- Loose handle of a bench shear, slipped on for cutting and taken off afterwards.
- It fits over a round stub of 19.5 mm diameter, left as cast and painted. The stub starts 63 mm from the lever's pivot and ends at 140 mm.
- With dull edges the lever needs 250 Nm. The user should pull no more than about 480 N, with the hand's centre 40 mm from the free end.
- The carton takes 600 mm at most.
- It is handled with bare, oily hands, and dropped now and then.
- 3,000 a year, at low cost.

The pull sets the length: 250 Nm / 480 N is 521 mm from the pivot. A 500 mm tube that starts at 63 mm puts the hand at 523 mm, and it fits the carton.

A stock size does the rest. Tube of 25 × 2.2 mm has a bore of 20.6 mm, which leaves 1.1 mm over a stub that is neither machined nor bare.

Bending is worst where the stub ends inside, 383 mm from the hand: 480 N × 383 mm = 184 Nm, or 222 MPa. S235 would have only 6% in hand, so I take S355, with a factor of 1.6.

The tube is sawn square and painted. Both ends are chamfered 0.5 mm inside and out, so they slip on easily and don't cut the hand. As the ends are alike, either can go on the stub.

The part in CadQuery (millimetres):

```python
"""Extension tube."""

import cadquery as cq

TUBE_D, TUBE_WALL, TUBE_L = 25, 2.2, 500  # slips over the stub
CHAMFER = 0.5

result = (
    cq.Workplane("YZ")
    .circle(TUBE_D / 2)
    .circle(TUBE_D / 2 - TUBE_WALL)
    .extrude(TUBE_L / 2, both=True)
    .edges("%CIRCLE")
    .chamfer(CHAMFER)
)
```
